Keeps an armature's end turns off the steel core face and the shaft. The same piece must fit both ends.

- Datum: core face and shaft axis.
- Core: 38 mm across, 12 slots between parallel 3.4 mm teeth; slot roots at radius 10.6, tops at 17.8, mouths 1.8 wide. The slots slant 0.75° for each mm of length.
- Slot liners, 0.2 mm thick, stand 2.5 mm out of the core.
- Shaft: 10 mm. At one end a collar 12 mm across and 2 mm long touches the core.
- End turns are wound tight round the shaft and reach 12.5 mm from the core.
- The commutator's hub begins 14.5 mm from the core.
- The whole spins in a bore of 38.8 mm at 3,000 r/min, at 112 °C.
- 12,000 a year.

This is a slotted disc and a sleeve in one, a shape that moulding gives directly. PA6-GF30 insulates and stays stiff under the pull of the wire.

The disc is 1.5 mm thick, so the liners still stand 1 mm out of it and no wire crosses a bare edge. Across that thickness the slanting slots shift by 1.1°, or 0.35 mm at their tops. I widen the disc's slots by 0.2 mm a side so the liners pass without being pinched. The disc is 37.4 mm across, inside the core's own outline.

The sleeve reaches 13 mm from the core, half a millimetre past the end turns and 1.5 mm short of the commutator. It tapers from 15 to 12.4 mm outside, and its bore has 0.6° of draft. A pocket 12.4 mm across and 2.2 mm deep clears the collar. At the other end the pocket stays empty, which lets one mould serve both.

CAD program (build123d, mm):

```python
"""End insulator. Its slots are wider than the core's, as the skewed liners cross them at a slant."""

from math import radians, sin, tan
from build123d import *

DRAFT_FINE = 1
EDGE = 0.3
SHEET_T = 0.5
ARMATURE_D = 38
SLOTS, TOOTH_W, SLOT_ROOT_R, SLOT_TOP_R, SLOT_MOUTH = 12, 3.4, 1.4, 17.8, 1.8
SLOT_HALF = 180 / SLOTS
SLOT_PLAY = 0.06
WEDGE_T = 0.5
WEDGE_R = SLOT_TOP_R - SLOT_PLAY - WEDGE_T
INSULATOR_T, INSULATOR_L, INSULATOR_PLAY, INSULATOR_RELIEF, INSULATOR_DRAFT = 1.5, 13, 0.4, 0.2, 0.6
INSULATOR_ROOT_D, INSULATOR_TIP_D = 15, 12.4
CORE_BORE, COLLAR_D, COLLAR_L = 10, 12, 2  # the core is pressed against the collar
UP = (Align.CENTER, Align.CENTER, Align.MIN)


def lean(height, draft):
    return height * tan(radians(draft))


def outline(corners, plane=Plane.XY):
    """A face through corners (u, v), or (u, v, radius) where they are rounded."""
    with BuildSketch(plane) as face:
        with BuildLine():
            Polyline(*[corner[:2] for corner in corners], close=True)
        make_face()
        for u, v, radius in (corner for corner in corners if len(corner) == 3):
            fillet(face.vertices().sort_by_distance((u, v, 0))[0], radius)
    return face.sketch


def half_section(corners):
    """The section (r, z) of a round piece."""
    return outline(corners, Plane.XZ)


def sector(inner, outer, span):
    """A part of a ring, centred on +X."""
    with BuildSketch() as face:
        with BuildLine():
            arcs = [CenterArc((0, 0), radius, -span / 2, span) for radius in (outer, inner)]
            for end in (0, 1):
                Line(arcs[0] @ end, arcs[1] @ end)
        make_face()
    return face.sketch


def slot_vee(top, inset=0.0):
    """The round-bottomed vee between two parallel teeth, along +X out to the radius top, less an inset."""
    apex = (TOOTH_W / 2 + inset) / sin(radians(SLOT_HALF))
    half = lean(top - apex, SLOT_HALF)
    with BuildSketch() as vee:
        add(outline([(top, half), (apex, 0, SLOT_ROOT_R - inset), (top, -half)]))
        add(sector(apex, top, 4 * SLOT_HALF), mode=Mode.INTERSECT)
    return vee.sketch


def armature_slot(relief=0.0):
    with BuildSketch() as slot:
        add(slot_vee(SLOT_TOP_R, -relief))
        with Locations((SLOT_TOP_R, 0)):
            Rectangle(2 * (ARMATURE_D / 2 + SHEET_T - SLOT_TOP_R), SLOT_MOUTH + 2 * relief)
        fillet(slot.vertices().filter_by(lambda corner: corner.X > WEDGE_R), SHEET_T / 2)
    return slot.sketch


def slotted_disc(diameter, bore, relief=0.0):
    slot = armature_slot(relief)
    with BuildSketch() as disc:
        Circle(diameter / 2)
        Circle(bore / 2, mode=Mode.SUBTRACT)
        with PolarLocations(0, SLOTS):
            add(slot, mode=Mode.SUBTRACT)
    return disc.sketch


def insulator_pocket():
    """The room for the shaft's collar."""
    pocket, depth = (COLLAR_D + INSULATOR_PLAY) / 2, COLLAR_L + INSULATOR_PLAY / 2
    with BuildPart() as room:
        Cone(pocket, pocket - lean(depth, DRAFT_FINE), depth, align=UP)
    return room.part


bore, slope = (CORE_BORE + INSULATOR_PLAY) / 2, lean(INSULATOR_L - INSULATOR_T, INSULATOR_DRAFT)
with BuildPart() as insulator:
    extrude(slotted_disc(ARMATURE_D - 2 * EDGE, 2 * bore, INSULATOR_RELIEF), amount=INSULATOR_T)
    revolve(half_section([(bore, INSULATOR_T), (INSULATOR_ROOT_D / 2, INSULATOR_T), (INSULATOR_TIP_D / 2, INSULATOR_L), (bore + slope, INSULATOR_L)]), Axis.Z)
    add(insulator_pocket(), mode=Mode.SUBTRACT)

result = insulator.part
```
